A spring balancer hangs from a robot's elbow by this eye. Along the pivot pin, measured from the pin's mounting face, a spherical roller bearing of 35 × 72 × 23 mm sits from 14 to 37 mm; a 62 mm shaft seal lies before it and a 72 mm cap closes the far end at 48 mm. The top of the balancer's round steel head, 178 mm across, lies only 50 mm from the pin's axis, because the springs inside need all the length below. A 20 mm pilot, 5 mm high, stands in its middle, 25.5 mm along the pin. The joint to the head is permanent. The pull swings between 6 and 18 kN with each robot cycle, in a hall that is hosed down. One thousand are needed a year.

With 50 mm from axis to head there is no room for a neck. The eye is a ring that runs straight down into a flat sole and is welded to the head all round. I cast it in weldable steel.

The ring is 98 mm across at its middle, which leaves 13 mm round the 72 mm bearing bore. The sole is about 92 × 45 mm, so the weld is some 270 mm long. With a 3.5 mm throat, 18 kN makes 19 MPa, low enough for a load that repeats.

A recess 20.2 mm across and 6 mm deep drops over the head's pilot and centres the eye. It leaves 8 mm of metal under the bearing.

The seats lie close to the weld and would distort. They are only roughed at first; the 62 mm seal bore and the 72 mm bearing bore, with its shoulder at 14 mm, are finished after welding.

The model, in build123d:

```python
"""Balancer eye. It has no neck and stands on the head of the balancer's can, so that the springs have the can's whole length.
z runs along the pin from its mounting face, y from the pin's axis down to the head."""

import math
from collections import namedtuple
from build123d import *

TIGHT = 0.02  # N7: off the bore that holds a bearing's outer ring
SEAL_LEAD = 1
DRAFT, STOCK = 0.025, 3
EYE_D = 96
EYE_FROM = 3
EYE_TO = 48
CAN_TOP = 50
HEAD_PILOT_D = 20
HEAD_PILOT_HIGH = 5
COARSE = {3: 0.5, 4: 0.7, 5: 0.8, 6: 1, 8: 1.25, 10: 1.5, 12: 1.75, 16: 2, 20: 2.5, 24: 3}  # ISO 261
FLIP = Rot(180, 0, 0)
CUT = Mode.SUBTRACT
Cut = namedtuple("Cut", "kind places size depth inner reach pitch lead", defaults=(0, 0, 0, 0.8))


def facing(point, way, x=None):
    return Plane(point, x_dir=x, z_dir=way).location


def lift(z):
    return Pos(0, 0, z)


def both(size):
    return -size / 2, size / 2


def tap_drill_depth(cut):
    return cut.depth + 2 * (cut.pitch or COARSE[cut.size])


def turned(outside, bore=()):
    """A solid of revolution about z from rows of (diameter, z), both with z rising."""
    low, high = outside[0][1], outside[-1][1]
    inner = [(d / 2, z) for d, z in bore]
    if not bore or bore[0][1] > low:
        inner = [(0, low), *([(0, bore[0][1])] if bore and bore[0][0] else []), *inner]
    if not bore or bore[-1][1] < high:
        inner = [*inner, *([(0, bore[-1][1])] if bore and bore[-1][0] else []), (0, high)]
    with BuildPart() as body:
        with BuildSketch(Plane.XZ):
            Polygon(*[(d / 2, z) for d, z in outside], *inner[::-1], align=None)
        revolve(axis=Axis.Z)
    return body.part


def drill_point(d):
    return d / 2 * math.tan(math.radians(20))


def machine(cuts):
    """Takes a machining table out of the piece that is being built."""
    tools = []
    for cut in cuts:
        d, deep = cut.size, cut.depth
        if cut.kind in ("pad", "slot"):
            with BuildSketch() as pad:
                RectangleRounded(*d, cut.inner - 0.01)
            tool = Solid.extrude(pad.face(), (0, 0, deep + 1))
        elif cut.kind == "face":
            tool = turned([(d, 0), (d, deep + 1)])
        elif cut.kind == "groove":
            tool = tube(d + cut.inner, d - cut.inner, -deep, 1)
        elif cut.kind == "undercut":
            tool = tube(d, 0, -deep, cut.inner - deep)
        elif cut.kind == "lead":
            tool = turned([(d - 2, -deep - 1), (d + 2 * deep, 0)])
        elif cut.kind == "rim":
            tool = turned([(d + 2, -deep - 0.5), (d + 2, 1)], [(d + 1, -deep - 0.5), (d - 2 * deep - 2, 1)])
        elif cut.kind == "bore" and cut.lead:
            tool = turned([(d, -deep), (d, -cut.lead), (d + 2 * cut.lead, 0)])
        elif cut.kind in ("bore", "recess", "ream"):
            tool = turned([(d, -deep), (d, 1)])
        elif cut.kind == "drill":
            tool = turned([(0.02, -deep - drill_point(d)), (d, -deep), (d, 2)])
        else:
            core, end = d - (cut.pitch or COARSE[d]), tap_drill_depth(cut)
            tool = turned([(0.02, -end - drill_point(core)), (core, -end), (core, -deep), (d, -deep), (d, 2)])
        tools += [tool.moved(place) for place in cut.places]
    if tools:
        add(tools, mode=CUT)


def belt(circles, inset=0):
    """The outline of a band laid anticlockwise round circles (x, y, radius); it runs inside those of negative radius."""
    circles, spans, edges = [(Vector(x, y), r - inset) for x, y, r in circles], [], []
    for (a, ra), (b, rb) in zip(circles, circles[1:] + circles[:1]):
        angle = math.atan2((b - a).Y, (b - a).X) - math.acos((ra - rb) / (b - a).length)
        spans.append(angle)
    on = lambda circle, angle: circle[0] + Vector(math.cos(angle), math.sin(angle)) * circle[1]
    for k, circle in enumerate(circles):
        sweep = (spans[k] - spans[k - 1]) % math.tau - math.tau * (circle[1] < 0)
        edges.append(Edge.make_three_point_arc(*(on(circle, spans[k - 1] + sweep * t) for t in (0, 0.5, 1))))
        edges.append(Edge.make_line(on(circle, spans[k]), on(circles[(k + 1) % len(circles)], spans[k])))
    return Wire(edges)


def slab(circles, low, high, widest=None, edges=(0, 0), plane=Plane.XY, draft=DRAFT):
    """A cast plate with a belt's outline between two levels of a plane, drafted away from its widest level, with rounded edges."""
    widest = (low + high) / 2 if widest is None else widest
    levels = sorted({low, high, min(max(widest, low), high)})
    body = Solid.make_loft([belt(circles, abs(z - widest) * draft).moved(lift(z)) for z in levels], ruled=True)
    for z, radius in zip((low, high), edges):
        if radius:
            body = body.fillet(radius, [e for e in body.edges() if abs(e.center().Z - z) < 1e-3])
    return body.moved(plane.location)


def tube(outer, inner, low, high):
    return turned([(outer, low), (outer, high)], [(inner, low), (inner, high)] if inner else ())


EYE_MIDDLE = (EYE_FROM + EYE_TO) / 2
EYE_SIDES = [lift(EYE_TO), lift(EYE_FROM) * FLIP]
EYE_BORES = [
    Cut("bore", [lift(EYE_TO)], 62, EYE_TO - EYE_FROM + 0.5, 54, lead=0),
    Cut("bore", [lift(EYE_TO)], 72 - TIGHT, EYE_TO - 14, 62),
    Cut("lead", [lift(EYE_FROM) * FLIP], 62, SEAL_LEAD),
]
EYE_SOLE = facing((0, CAN_TOP, EYE_MIDDLE), (0, 1, 0), (1, 0, 0))
BALANCER_EYE_CUTS = [
    Cut("face", EYE_SIDES, EYE_D + 52, STOCK, 50),
    Cut("pad", [EYE_SOLE], (EYE_D + 16, 64), STOCK, 10),
    Cut("recess", [EYE_SOLE], HEAD_PILOT_D + 0.2, HEAD_PILOT_HIGH + 1),
]


def link_eye_core():
    return turned([(53, -25), (56, EYE_MIDDLE), (53, 76)])


def balancer_eye_skin():
    heels = [(x, CAN_TOP, STOCK) for x in both(EYE_D - 10)]
    return slab([(0, 0, EYE_D / 2 + 1), *heels[::-1]], EYE_FROM - STOCK, EYE_TO + STOCK)


with BuildPart() as eye:
    add(balancer_eye_skin())
    add(link_eye_core(), mode=CUT)
    machine(BALANCER_EYE_CUTS + EYE_BORES)

result = eye.part
```
